Four posts hold up the lamp mast of a mobile disinfection tower. They stand on a steel deck, at 60 mm to each side of the centre and 145 mm before and behind it, and carry a second deck whose underside is 440.5 mm above the first one's top. Both decks are 5 mm thick, with a 6.6 mm hole at each post. A battery's side lies 20 mm from the posts' axes. The upper deck bears about 25 kg, and somebody may push sideways on a rail 340 mm above it with 120 N; beyond that the whole tower tips. Yearly need: 4,000.

The length is set by the decks: 440.5 mm. What remains is section and ends.

Hexagon bar of 16 mm across flats fits beside the battery and gives a spanner a hold while the screws are tightened. Aluminium 6061-T6 keeps it light and taps well. The bar is sawn, and each end is faced, drilled and tapped M6, 16 mm deep, so one screw through each deck fixes it.

A push of 120 N puts 30 N on each post. Held at both ends, it bends with 30 × 220 = 6.6 Nm, or about 16 MPa. The end faces matter more, because they must not gape. With 6 kN in the screw, a face of 15.6 mm diameter stays closed up to about 13 Nm. The corners are chamfered at both ends, so that this face is round and free of burrs.

The model, in FreeCAD:

```python
"""Mast post."""

import math
import FreeCAD as App
import Part
from FreeCAD import Vector

PITCH = {3: 0.5, 4: 0.7, 5: 0.8, 6: 1, 8: 1.25}
THICK = 3.5
WALL = 3


def polar(r, angle):
    return (r * math.cos(math.radians(angle)), r * math.sin(math.radians(angle)))


def around(r, count, first=0):
    return [polar(r, first + 360 * k / count) for k in range(count)]


def figure(points):
    """A face through corners."""
    return Part.Face(Part.makePolygon(points + points[:1]))


def hole(d, z, depth):
    """A cutter for a hole on the axis, depth to each side of z."""
    return Part.makeCylinder(d / 2, 2 * depth, Vector(0, 0, z - depth))


def tapped(d, z, depth):
    """Cutters for a blind tapped hole, drilled three pitches deeper than the thread."""
    return [hole(d, z, depth), hole(round(d - PITCH[d], 1), z, depth + 3 * PITCH[d])]


PLATE = 5
POST_FLATS, POST_CHAMFER = 16, [(7.8, 0), (9.5, 1)]  # the posts' hexagon, and (r, z) of the chamfer on its corners
POST_THREAD = 16
RING_H = 115
TOWER_RING_Z = 104
TOWER_DECK_Z = TOWER_RING_Z + RING_H - WALL  # top of the deck
HOOD_TOP = 665
TOP_DECK_Z = HOOD_TOP - THICK
length = TOP_DECK_Z - PLATE - TOWER_DECK_Z

hexagon = figure([Vector(x, y, 0) for x, y in around(POST_FLATS / math.sqrt(3), 6)])
part = hexagon.extrude(Vector(0, 0, length))

profile = [(0, 0), *POST_CHAMFER, *((r, length - z) for r, z in POST_CHAMFER[::-1]), (0, length)]
turned = figure([Vector(r, 0, z) for r, z in profile]).revolve(Vector(0, 0, 0), Vector(0, 0, 1), 360)
part = part.common(turned)

for z in (0, length):
    for cutter in tapped(6, z, POST_THREAD):
        part = part.cut(cutter)

result = part
Part.show(result)
```
